Please design the pinion for a tiny brushed motor. Measure from the motor's front face: a boss 4 mm across ends at 1.0, and the plain 1.0 mm shaft ends at 3.2. The pinion drives a moulded acetal wheel of 32 teeth, module 0.3, pressure angle 25 degrees, 9.32 over the tips. That wheel lies between 1.3 and 2.3 with its axis 5.55 away, and the reduction is 32:7. The wheel's profile shift can be set to suit the pinion. The motor turns at up to 22,000 rpm both ways and stalls at 1.4 mN m. With its pinion on, it goes up through a 4.05 mm hole in the gear deck. At 4.2 another wheel reaches to 0.8 mm from the shaft's axis.

The ratio gives 7 teeth. At 25 degrees so few teeth are undercut unless they are shifted outward by about 0.375 module; I take 0.4. To mesh at 5.55 the wheel is then shifted inward by 1.26 module. Full teeth on the pinion would come to a point at 2.92 across, so I cut the tips back to 2.85. That leaves them 0.08 wide, and they pass the 4.05 hole.

Under the teeth only 0.3 mm is left round the bore. A plastic rim that thin, pressed on a shaft, would creep loose or split, so the pinion is brass. It is drilled, turned and parted from rod, then reamed and hobbed on its bore, so the teeth run true to the shaft.

The bore is 0.985 for a press fit on the 1.0 shaft, with a 0.1 chamfer to start it. The load is small: 1.4 mN m at 1.05 mm is 1.3 N. At 1.8 long the pinion covers the wheel's 1 mm face with some to spare at both ends, so its height on the shaft may vary by 0.1.

CAD program (build123d, mm):

```python
"""Motor pinion. z = 0 is its end toward the motor, which sits 1.15 from the motor's front face."""

from math import acos, atan, cos, pi, radians, sin, tan
from build123d import *

LEAD_IN = 0.15
MOTOR_CENTRES, GEAR_CENTRES = 5.55, 6  # between the axes of motor and wheel, and of each later pair of gears
STAGES = [(0.3, 7, 32, 1, 0.4, 2.85, 9.32, 0.095),
          (2 * GEAR_CENTRES / 52, 10, 42, 1.3, 0.4, 2.93, 9.96, 0.05),
          (2 * GEAR_CENTRES / 38, 9, 29, 2.1, 0.35, 3.65, 9.56, 0.05),
          (0.4, 7, 23, 4.5, 0.2, 3.72, 9.76, 0.06)]
PRESSURE_ANGLE = 25
PINION_THINNING = 0.025  # in modules; the rest of the backlash comes off the wheel's teeth
PINION_L = 1.8
PINION_BORE = 0.985
PINION_CHAMFER = 0.1
UP = (Align.CENTER, Align.CENTER, Align.MIN)


def polar(radius, angle):
    return radius * cos(angle), radius * sin(angle)


def involute(angle):
    return tan(angle) - angle


def gear_outline(module, teeth, shift, tip, root, gap_at, thinning):
    """Involute teeth with fully rounded roots, between the radii root and tip; one gap points to the angle gap_at; thinning is in modules."""
    alpha = radians(PRESSURE_ANGLE)
    base = module * teeth / 2 * cos(alpha)
    gap = (pi / 2 - 2 * shift * tan(alpha) + thinning) / teeth - involute(alpha)
    first, last = 0, tan(acos(base / (tip + 0.1 * module)))
    for _ in range(60):  # the roll angle at which the root's arc runs into the flank without a notch
        first = max(0, root / base - tan(pi / 4 - (gap + first) / 2))
    rolls = [first + (last - first) * (k / 5) ** 0.7 for k in range(6)]
    flank = [polar(base / cos(atan(roll)), gap + roll - atan(roll)) for roll in rolls]
    other = [(x, -y) for x, y in flank]
    with BuildSketch() as space:
        with BuildLine():
            Spline(flank)
            Polyline(flank[-1], (tip + module, 0), other[-1])
            Spline(other)
            ThreePointArc(other[0], (root, 0), flank[0])
        make_face()
    with BuildSketch() as outline:
        Circle(tip)
        with PolarLocations(0, teeth, gap_at):
            add(space.sketch, mode=Mode.SUBTRACT)
    return outline.sketch


def pinion_outline(stage, toward):
    """The pinion of a stage, with a tooth toward its wheel."""
    module, teeth, _, _, shift, tip_d, mate_d, clearance = STAGES[stage]
    centres = GEAR_CENTRES if stage else MOTOR_CENTRES
    return gear_outline(module, teeth, shift, tip_d / 2, centres - mate_d / 2 - clearance, toward + 180 / teeth, PINION_THINNING)


def lead_in(d, size=LEAD_IN):
    """The cone that chamfers a hole's mouth at z = 0; the hole runs toward +z."""
    with BuildPart() as cone:
        Cone(d / 2 + size, d / 2, size, align=UP)
    return cone.part


with BuildPart() as pinion:
    with BuildSketch():
        add(pinion_outline(0, 0))
    extrude(amount=PINION_L)
    with BuildSketch(Plane.XZ):
        tip = STAGES[0][5] / 2
        Polygon((tip - PINION_CHAMFER, 0), (tip + PINION_CHAMFER, 0), (tip + PINION_CHAMFER, 2 * PINION_CHAMFER), align=None)
    revolve(axis=Axis.Z, mode=Mode.SUBTRACT)
    Cylinder(PINION_BORE / 2, PINION_L, align=UP, mode=Mode.SUBTRACT)
    add(lead_in(PINION_BORE, PINION_CHAMFER), mode=Mode.SUBTRACT)

result = pinion.part
```
